- In a cord winch, two small roller switches feel whether the cord lies on the drum's first and last turns. This block carries them.
- Datum: the block's middle, on the top face of the winch's base plate, which is 10 mm thick and can be reached from below.
- The switches lie flat at a height of 43 mm, side by side along the drum, with their middles 15.5 mm to each side. Each is 6.4 mm thick and has two holes for M2 screws, 9.5 mm apart along the drum.
- Behind the datum the drum's rim turns at 10.5 mm. In front of it a force sensor's foot begins at 13.5 mm.
- The rollers press with a few newtons only. Dry, inside a case.
- 400 needed each year.

The forces are tiny, so the block only has to put two switches in the right place between drum and sensor, 24 mm apart. Flat bar of 50 × 12 mm fits there and leaves 4.5 mm to the turning rim and 7.5 mm in front. Its width covers all four switch screws, the outermost being 20.25 mm from the middle.

Sawn to 43 mm, the bar stands on one cut face and carries the switches on the other. No milling is needed.

All threads are cut in the block. From below come two M4 holes, 12 mm deep, right under the switches, so that the screws enter through the base plate and two of them stop the block from turning. On top are four M2 holes with 7 mm of thread. Aluminium 6061 taps cleanly at that size and needs no coat inside the case. Tumbling takes off the burrs.

CAD program (build123d, mm):

```python
"""Feeler block."""

from build123d import *

SIDES = (-1, 1)
FEELER_BLOCK = (50, 12, 43)
FEELER_T = 6.4
FEELER_SCREWS = [(0, -4.75), (0, 4.75)]
FEELER_SEATS = [(s * 15.5, 0) for s in SIDES]  # on the block: for the dead turns, and for the last turn
ABOVE = (Align.CENTER, Align.CENTER, Align.MIN)


def outline(corners):
    """A polygon of corners (x, y) or (x, y, radius)."""
    with BuildSketch() as sketch:
        Polygon(*[c[:2] for c in corners], align=None)
        for x, y, r in (c for c in corners if len(c) > 2 and c[2]):
            fillet(sketch.vertices().sort_by_distance((x, y, 0))[0], r)
    return sketch.sketch


def turned(profile):
    """A solid of revolution about Z from corners (radius, z)."""
    with BuildPart() as part:
        revolve(Plane.XZ * outline(profile), Axis.Z)
    return part.part


def tapped_hole(d, depth):
    """A blind tapped hole down from z = 0, with the tap drill's run-on and point."""
    pitch = {2: 0.4, 4: 0.7, 5: 0.8, 6: 1, 8: 1.25}[d]
    core, floor = (d - pitch) / 2, -depth - 3 * pitch
    return turned([(0, floor - 0.6 * core), (core, floor), (core, -depth), (d / 2, -depth), (d / 2, 0), (0, 0)])


def feeler_places():
    """The cord switches lie flat on their block: X toward the drum, Y along it, the way the cord advances as it is wound on."""
    return [Plane((*seat, FEELER_BLOCK[2] + FEELER_T / 2), (0, 1, 0), (0, 0, -1)).location for seat in FEELER_SEATS]


with BuildPart() as post:
    Box(*FEELER_BLOCK, align=ABOVE)
    with Locations(*[Plane((*seat, 0), z_dir=(0, 0, -1)) for seat in FEELER_SEATS]):
        add(tapped_hole(4, 12), mode=Mode.SUBTRACT)
    with Locations(*[(place * Pos(*p, FEELER_T / 2)).position for place in feeler_places() for p in FEELER_SCREWS]):
        add(tapped_hole(2, 7), mode=Mode.SUBTRACT)

result = post.part
```
